- A user slides this cover rearward off two AAA cells in the head of a pipette controller, with the thumb at 5 to 10 N, once the mode knob is pulled off.
- Datum, along the cells: their rear ends, at axis height.
- Cells: 10.3 mm across, axes 5.4 mm either side of the middle plane. They mustn't lift. Ribs in the shells, 6.6 mm up, hold their front ends.
- Behind the cells stands a circuit board, 13.8 mm wide from 4.5 mm up.
- The housing's skin continues over the cover. The shells run on beneath it, 2.2 mm under the skin: as ledges from 24 mm forward, 12.8 mm up, and as side tails whose lower edges lie 8 mm down.
- Shell ridge for retention: 38.8 to 40.3 mm forward, underside 15.7 mm up.
- Rear face, its top leaning 23° forward from square to the cells: a lamp must show, 13.4 mm back and 8.5 mm up. 9.3 mm below it, along the face, the mode knob's hub, 4.1 x 3.5 mm, moves 2 mm either way across. The three positions need marks. The switch lever under the knob, 2 x 1.5 mm, stays in place when the cover slides off and stands 1.7 mm out of the face.
- A rating label goes on top.
- 10 to 35 °C, ethanol wipes; 20,000 a year.

Opening by thumb calls for a slide with a sprung catch, so I mould cover and latch as one piece of ABS with a 2 mm wall.

The latch is a tongue 6 mm wide, 1.3 mm thick and 12 mm long that reaches under the shells. Its barb overlaps the ridge by 0.8 mm, and a 50° ramp lets a firm pull release it. The barb sits about 10 mm from the root, so the strain is 1.5 x 1.3 x 0.8 / 10² = 1.6%, for a moment only. A sharp upper root corner would at least double the strain there, to over 3%, and ABS yields at 2 to 3%. So that corner has a radius of 0.6 mm, about half the thickness, and the peak is about 1.2 x 1.6 = 1.9%.

At the front the shells' ledges carry the cover. At the rear two rails run close under the side tails, so that end can't rise. Two inner ribs stand 0.3 to 0.4 mm over the last 10 mm of the cells and keep their rear ends down; they pass the circuit board on either side.

The lamp hole and the 8.6 mm slot for the knob run along the slide direction. The mould opens that way too, so they need no slides. Three thumb ribs give grip, and the label lies in a field 0.25 mm deep, where its edges are less easily rubbed up. Ribs and field lie across the mould's opening direction, so the top face does need a slide.

The model, in build123d:

```python
"""Battery cover."""

import math
from functools import cache
from build123d import *

WALL = 2
RIB = 1.2
DRAFT = 0.75
PLAY = 0.1
GRIP = [(-21.8, -1, 19.5, -1, 17.5), (-22.7, 24, 24, 24, 18.5), (-23, 48, 26, 48, 19), (-20.5, 74, 25, 73, 17.5), (-17.5, 98, 22.5, 92, 16),
        (-18.5, 117, 22, 106, 15.5), (-25, 136, 18, 121, 13.5)]
HEAD = [(38, 94.5, 40, 126.5, 13.5), (21, 102.5, 25, 135, 16.5), (4, 111, 10.5, 143, 18), (-12.5, 120, -4, 151, 18), (-27, 130, -18, 158.5, 16.5),
        (-39.5, 140.5, -31.5, 165, 13.5), (-50.5, 146.5, -44, 168.5, 11.5), (-58, 149.5, -58, 169.5, 10.5), (-61.5, 150, -69, 167.5, 10), (-63.5, 149.7, -79, 163.5, 10)]
FULL, EGG, THROAT_R, REAR_R = 2.2, 0.1, 7, 4  # fullness of the sections; the head is narrower on top
SEAM = [(-2.5, 154), (14, 121), (32, 97)]  # edge of the battery cover: a line, then an arc
NOSE_LEAN = 22
BAY_LEAN = 27
REAR_LEAN = 4
NOSE = Pos(-77, 0, 150.3) * Rot(0, NOSE_LEAN, 0)
BAY = Pos(19.5, 0, 118.5) * Rot(0, BAY_LEAN, 0)
REAR = Pos(35, 0, 116) * Rot(0, 90 + REAR_LEAN, 0)
FOOT_Z = 3
FOOT_L = 24
FOOT_HALF = 10
TAIL_BOTTOM = -8
KEEP_X = -10
KEEP_Y = 7.5
KEEP_Z = 5.15
LATCH_X, LATCH_TIP, LATCH_Z, LATCH_W, LATCH_T, CATCH, CATCH_ANGLE, THUMB_X = -31, -43, 15.6, 6, 1.3, 0.9, 50, -24.5
RIDGE_X = LATCH_TIP + 2.7
ROOT_R = 0.6  # about half the latch's thickness
RAIL_X = 10
RAIL_Y = 7.2
LABEL_X, LABEL_L, LABEL_W, LABEL_R, LABEL_DEEP = -5.5, 21, 24, 2, 0.25
LAMP_X, LAMP_R, LAMP_SINK_R, MODE_X, MODE_STEP = -4, 1.5, 2.5, 5.3, 2
KNOB_H = 8


def turned(*points):
    """A round body about z from (radius, height) points; a third number rounds that corner."""
    with BuildPart() as part:
        with BuildSketch(Plane.XZ) as profile:
            Polygon(*[p[:2] for p in points], align=None)
            for r, z, radius in (p for p in points if len(p) > 2):
                fillet(profile.vertices().sort_by_distance((r, z, 0))[0], radius)
        revolve(axis=Axis.Z)
    return part.part


def drafted(sketch, height, plane=Plane.XY, angle=DRAFT):
    """A sketch extruded from a plane, narrowing by the angle of draft."""
    with BuildPart() as part:
        with BuildSketch(plane):
            add(sketch)
        extrude(amount=height)
        sides = [f for f in part.faces() if abs(f.normal_at().dot(plane.z_dir)) < 0.5]
        draft(sides, plane, math.copysign(1, height) * angle)
    return part.part


def oval(a, b, half, egg):
    """The section of the housing between two points of its outline."""
    points = []
    for k in range(12):
        c, s = math.cos(k * math.pi / 6), math.sin(k * math.pi / 6)
        r = (abs(c) ** FULL + abs(s) ** FULL) ** (-1 / FULL)
        points.append((a + b) / 2 + (b - a) / 2 * r * s + Vector(0, half * r * c * (1 - egg * r * s), 0))
    return Wire([Edge.make_spline(points, periodic=True, parameters=list(range(13)))])


def lofted(rows, depth, egg=0.0):
    """A smooth body through the rows, lying depth under the skin."""
    lines = [[Vector(row[i], 0, row[i + 1]) for row in rows] for i in (0, 2)]
    for line, side in zip(lines, (-1, 1)):
        steps = [(b - a).normalized() for a, b in zip(line, line[1:])]
        normals = [(a + b).cross(Vector(0, side, 0)).normalized() for a, b in zip(steps[:1] + steps, steps + steps[-1:])]
        line[:] = [p + inward * depth for p, inward in zip(line, normals)]
    return Solid.make_loft([oval(a, b, row[4] - depth, egg) for a, b, row in zip(*lines, rows)])


@cache
def grip(depth):
    return lofted(GRIP, depth)


@cache
def head(depth):
    back, front = ((NOSE * Pos(side * FOOT_L / 2, 0, FOOT_Z)).position for side in (1, -1))
    return lofted(HEAD + [(back.X, back.Z, front.X, front.Z, FOOT_HALF)], depth, EGG)


@cache
def rounded_head(depth):
    with BuildPart() as part:
        add(head(depth))
        split(bisect_by=Plane(REAR).offset(-depth), keep=Keep.BOTTOM)
        fillet(part.faces().filter_by(Plane(REAR)).edges(), REAR_R - depth)
    return part.part


@cache
def housing(depth):
    """Head and grip, blended at the throat."""
    with BuildPart() as part:
        add(rounded_head(depth))
        add(grip(depth))
        fillet(part.edges(Select.NEW), THROAT_R + depth)
    return part.part


def across(outline):
    """An outline drawn right across the housing, with draft both ways from the middle plane."""
    with BuildPart() as part:
        add(drafted(outline, 30, Plane.XZ, -DRAFT))
        mirror(about=Plane.XZ)
    return part.part


@cache
def behind_seam():
    """All that lies on the cover's side of its edge."""
    with BuildSketch() as outline:
        with BuildLine():
            edge = Line(*SEAM[:2])
            TangentArc(*SEAM[1:], tangent=edge % 1)
            Polyline(SEAM[2], (50, SEAM[2][1]), (50, SEAM[0][1]), SEAM[0])
        make_face()
    return across(outline.sketch)


def cover_holes():
    """Countersunk lamp hole and lever slot, along the way that the cover slides."""
    lamp, mode = ((BAY.inverse() * REAR * Pos(x, 0, z)).position for x, z in ((LAMP_X, 0), (MODE_X, -1)))
    with BuildPart() as part:
        with BuildSketch(Plane(lamp, (0, 1, 0), (1, 0, 0))):
            Circle(LAMP_R)
        with BuildSketch(Plane(mode, (0, 1, 0), (1, 0, 0))):
            RectangleRounded(2 * MODE_STEP + 4.6, 4.4, 0.5)
        extrude(amount=4, both=True)
        add(BAY.inverse() * REAR * Pos(LAMP_X, 0, 0) * turned((0, -1.2), (LAMP_SINK_R - 1.2, -1.2), (LAMP_SINK_R + 0.5, 0.5), (0, 0.5)))
    return part.part


crest = LATCH_Z + CATCH
with BuildPart() as part:
    add(BAY.inverse() * (housing(0) & Pos(PLAY, 0, 0) * behind_seam()))
    add(BAY.inverse() * rounded_head(WALL), mode=Mode.SUBTRACT)
    with BuildPart() as latch:  # on a pad that runs back to the rear wall
        with BuildSketch(Plane.XZ):
            Polygon((15, LATCH_Z - LATCH_T - 0.5), (15, crest + 0.8), (LATCH_X, crest + 0.05), (LATCH_X, LATCH_Z), (RIDGE_X, LATCH_Z), (RIDGE_X - CATCH / math.tan(math.radians(CATCH_ANGLE)), crest),
                    (LATCH_TIP + 1.3, crest), (LATCH_TIP, LATCH_Z - 0.2), (LATCH_TIP, LATCH_Z - LATCH_T + 0.1), align=None)
        extrude(amount=LATCH_W / 2, both=True)
        draft(latch.faces().filter_by(Axis.Y), Plane.YZ.offset(THUMB_X), -DRAFT)
        fillet(latch.edges().sort_by_distance((LATCH_X, 0, LATCH_Z))[0], ROOT_R)  # upper root corner, in tension as the barb is released
        add(BAY.inverse() * rounded_head(0.5), mode=Mode.INTERSECT)
    with BuildPart() as keepers:  # two ribs keep the cells down
        with BuildSketch(mode=Mode.PRIVATE) as keeper:
            with Locations((KEEP_Y, KEEP_Z)):
                Rectangle(1, 12, align=Align.MIN)
        add(drafted(keeper.sketch, 25, Plane.YZ.offset(KEEP_X), -0.55))
        chamfer(keepers.edges().sort_by_distance((KEEP_X, KEEP_Y + 0.5, KEEP_Z))[0], 1.5)
        add(BAY.inverse() * rounded_head(0.5), mode=Mode.INTERSECT)
        mirror(about=Plane.XZ)
    with BuildPart():  # two rails run under the shells' tails
        with BuildSketch(mode=Mode.PRIVATE) as rail:
            with Locations((RAIL_Y, TAIL_BOTTOM - PLAY)):
                Rectangle(6, RIB, align=(Align.MIN, Align.MAX))
        add(drafted(rail.sketch, 10, Plane.YZ.offset(RAIL_X), -0.55))
        add(BAY.inverse() * rounded_head(0.5), mode=Mode.INTERSECT)
        mirror(about=Plane.XZ)
    with BuildPart(mode=Mode.SUBTRACT):  # the label's field
        with BuildSketch(Plane((LABEL_X, 0, 9))):
            RectangleRounded(LABEL_L, LABEL_W, LABEL_R)
        extrude(amount=12)
        add(BAY.inverse() * head(LABEL_DEEP), mode=Mode.SUBTRACT)
    with BuildPart():  # thumb ribs and the arrow behind them
        with BuildSketch(Plane.XY.offset(LATCH_Z)):
            with Locations((THUMB_X, 0)):
                with GridLocations(1.8, 0, 3, 1):
                    SlotOverall(10, 0.9, rotation=90)
            with Locations((THUMB_X + 4.8, 0)):
                RegularPolygon(3, 3)
        extrude(amount=4)
        add(BAY.inverse() * head(-0.3), mode=Mode.INTERSECT)
    add(cover_holes(), mode=Mode.SUBTRACT)
    with Locations(BAY.inverse() * REAR * Pos(MODE_X - KNOB_H / 2 - 1.4, 0, 0)):  # a tick for each mode
        with GridLocations(0, MODE_STEP, 1, 3):
            Box(1.6, 0.6, 0.4, mode=Mode.SUBTRACT)

result = part.part
```
